A sensor mast stands on a rover's deck and needs a strut in front of each upright. The strut rises from the front end of a side rail to the upright's front face, 180 mm further back, leaning 19° from the vertical. Its outer face starts 2 mm above the end of the rail.

Bent clips hold it, one at the foot and one at the upright. Each lies along the strut's outer face and takes one M5 screw, 62 mm from the clip's bend. The clips are up to 20 mm wide. Users also strap cables and clamp small aerials to these struts. Expect 200 N along it, either way, outdoors. The shop's saw mitres to 60° at most. Four a year.

Screws on the outer face and aerials in places not yet known suggest a slotted profile. The 20 mm size in 6063 aluminium matches the clips' width, and M5 nuts fit its 6 mm slots, so the strut needs no holes. Its section is about 176 mm², so 200 N along its middle would make roughly 1 MPa. But the clips pull on the outer face, 10 mm off the middle: 2000 N mm on a section modulus of about 717 mm³ adds 2.8 MPa. The sum, about 4 MPa, is still little for 6063-T6, which yields at about 170 MPa.

Only the two saw cuts are special. The foot is mitred 19° to lie parallel to the rail's top. The head would need 71° to lie flat against the upright, which is beyond the saw. I cut it at 60° and accept a wedge-shaped gap, since the clip carries the force rather than the end face.

From tip to tip the strut measures 528 mm, along its outer face.

The part in build123d (millimetres):

```python
"""Short brace. z runs up along it; z = 0 on its outer face lies 1 mm above the end of the rail, and the foot's cut starts 1 mm further up."""

import math
from build123d import *

Z = Vector(0, 0, 1)


def sin(degrees):
    return math.sin(math.radians(degrees))


def cos(degrees):
    return math.cos(math.radians(degrees))


def tan(degrees):
    return math.tan(math.radians(degrees))


BOX_Y = 130
P30, P20 = (30, 8.2, 2.2, 16.5, 4.9, 9, 6.8), (20, 6.2, 1.6, 11, 3.4, 6.1, 4.2)
RAIL, RUNG = P30[0], P20[0]
CORNER_HOLES = {RAIL: [(x, y, 4.2) for x in (-11.6, 11.6) for y in (-11.6, 11.6)], RUNG: []}
DECK_FRONT = 340
DECK_REAR = -350
POST_Y = BOX_Y + RAIL / 2
LONG_LEAN, SHORT_LEAN, BRACE_LIFT, MITRE_MOST = 31, 19, 1, 60


def section(corners):
    """Half the section of a round piece."""
    with BuildSketch() as half:
        Polygon(*[(d / 2, z) for d, z, *_ in corners], align=None)
        for d, z, *edge in corners:
            if edge:
                corner = half.vertices().sort_by_distance((d / 2, z, 0))[0]
                chamfer(corner, edge[0]) if edge[0] > 0 else fillet(corner, -edge[0])
    return Plane.XZ * half.sketch


def outline(corners, plane=Plane.XY):
    """A polygon of (x, y) or (x, y, radius)."""
    with BuildSketch() as shape:
        Polygon(*[corner[:2] for corner in corners], align=None)
        for x, y, *radius in corners:
            if radius:
                fillet(shape.vertices().sort_by_distance((x, y, 0))[0], radius[0])
    face = shape.face()
    return plane * (face if face.normal_at().Z > 0 else -face)


def place(at, z_dir=Z, x_dir=None):
    return Location(Plane(origin=tuple(at), z_dir=tuple(z_dir), x_dir=None if x_dir is None else tuple(x_dir)))


def bores(holes):
    """What drills, reamers and taps take out."""
    tools = []
    for hole in holes:
        d, depth, sink = hole.get("ream", hole["d"]), hole["depth"], hole.get("countersink")
        corners = [(0, 0), (sink, 0), (d, (sink - d) / 2)] if sink else [(0, 0), (hole.get("tap", d), 0)]
        if hole.get("through"):
            corners += [(hole["tap"], depth), (0, depth)]
        else:
            corners += [(hole["tap"], hole["tap_depth"]), (d, hole["tap_depth"])] if "tap" in hole else []
            corners += [(d, depth), (0, depth + (0 if "angle" in hole else 0.3 * d))]
        tools.append(place(hole["at"], hole["along"]) * Solid.revolve(section(corners).face(), 360, Axis.Z))
    return tools


LOW = (Align.CENTER, Align.CENTER, Align.MIN)


def profile_corners(profile):
    """The outline of a slotted profile."""
    size, slot, lip, room, depth, floor, _ = profile
    h = size / 2
    half = [(slot / 2, h), (slot / 2, h - lip), (room / 2, h - lip), (room / 2, h - depth), (room / 2 - floor + depth, h - floor)]
    side = [*half, *[(-x, y) for x, y in half[::-1]], (-h, h, size / 15)]
    return [(round(x * cos(a) - y * sin(a), 3), round(x * sin(a) + y * cos(a), 3), *r) for a in (0, 90, 180, 270) for x, y, *r in side]


def profiled(profile, length, holes=()):
    """A length of slotted profile along z."""
    with BuildPart() as bar:
        extrude(outline(profile_corners(profile)), length)
        for x, y, d in [(0, 0, profile[6]), *CORNER_HOLES[profile[0]]]:
            with Locations((x, y, 0)):
                Cylinder(d / 2, length, align=LOW, mode=Mode.SUBTRACT)
        for tool in bores(holes):
            add(tool, mode=Mode.SUBTRACT)
    return bar.part


def brace_span(lean):
    """A brace's outer face, from the deck's end to the upright."""
    return (POST_Y - RAIL / 2 - DECK_REAR if lean == LONG_LEAN else DECK_FRONT - POST_Y - RAIL / 2) / sin(lean)


def brace_cuts(lean):
    """Place and mitre of a brace's two cuts, on its middle line; its outer face is +x."""
    mitre = min(90 - lean, MITRE_MOST)
    return (BRACE_LIFT + RUNG / 2 * tan(lean), -lean), (brace_span(lean) - RUNG / tan(lean) + RUNG / 2 * tan(mitre), mitre)


lean = SHORT_LEAN

(low, foot), (high, head) = brace_cuts(lean)
with BuildPart() as brace:
    add(profiled(P20, brace_span(lean) + RUNG))
    split(bisect_by=Plane((0, 0, low), z_dir=(-sin(foot), 0, cos(foot))), keep=Keep.TOP)
    split(bisect_by=Plane((0, 0, high), z_dir=(-sin(head), 0, cos(head))), keep=Keep.BOTTOM)

result = brace.part
```
